A side mower's head tilts sideways and floats up over the ground. One part joins the two movements.

Datum: the tilt axis, where it leaves the part's front face; x across, z up.

- In front: the head's plate turns on an M16 bolt at the datum. A hand lever with an M10 stud clamps it, 112 mm out and 4 degrees below the x axis.
- Behind: two ears, 10 mm thick, with inner faces at x = ±41. Their float axis lies 85 mm up and 60 mm behind the front face.
- A post between the ears has its front face 40 mm behind the datum. The part must stop against it when the head has risen by 30 degrees.
- A height screw presses on the rear face at x = 0, z = -23, with up to 14 kN when the head is driven against a stump.

Outdoors, with vibration. 150 a year.

Both neighbours need a flat face, so this is one plate of S355, 10 mm thick and laser-cut. The ears are welded to its back.

The plate is its own upper stop. Its rear face lies 50 mm ahead of the float axis. For the top edge to meet the post at 30 degrees, it must stand (50 cos 30° - 20) / sin 30° = 47 mm above that axis, or 132 mm above the datum.

The height screw sets the thickness. Its 14 kN bends the plate between the ears with about 322 Nm. Across the 75 mm band round the bolt, less its 16.5 mm hole, that gives about 330 MPa. This is only just below the steel's 355, so a load test has to confirm it.

The upper part is 120 mm wide, 9 mm beyond each ear, which leaves room for the welds. One side reaches out to 140 mm for the clamp, whose stud screws into the plate.

CAD program (CadQuery, mm):

```python
"""Swing plate."""

import cadquery as cq
from math import cos, radians, sin

plate_t = 10
side_play = 1
post_size = (80, 40)
post_y = -865
float_z = 290
float_range = 30
tilt_at = (-340, -925, 205)
clamp_r = 112
clamp_angle = -4


def polar(r, angle):
    return (r * cos(radians(angle)), r * sin(radians(angle)))


float_reach, ear_x = post_y - tilt_at[1] - plate_t, post_size[0] / 2 + side_play


def make_swing_plate():
    """Drawn lying on its rear face: the tilt axis is its z axis, y points up, and the brief's datum is at z = 10. Its top edge meets the post when the head has risen."""
    rise, w = radians(float_range), ear_x + plate_t + 9
    top = float_z - tilt_at[2] + (float_reach * cos(rise) - post_size[1] / 2) / sin(rise)
    # x, y, corner radius
    corners = [
        (-neck_w / 2 - 6, -35, 12),
        (140, -35, 15),
        (140, 30, 15),
        (w, 45, 20),
        (w, top, 5),
        (-w, top, 5),
        (-neck_w / 2 - 6, 40, 20),
    ]
    plate = (
        cq.Workplane("XY")
        .polyline([(x, y) for x, y, r in corners])
        .close()
        .moveTo(0, 0)
        .circle(16.5 / 2)
        .moveTo(*polar(clamp_r, clamp_angle))
        .circle(10 / 2)
        .extrude(plate_t)
    )
    for x, y, r in corners:
        plate = plate.edges(cq.selectors.NearestToPointSelector((x, y, plate_t / 2))).fillet(r)
    return plate


neck_w = 140

result = make_swing_plate()
```
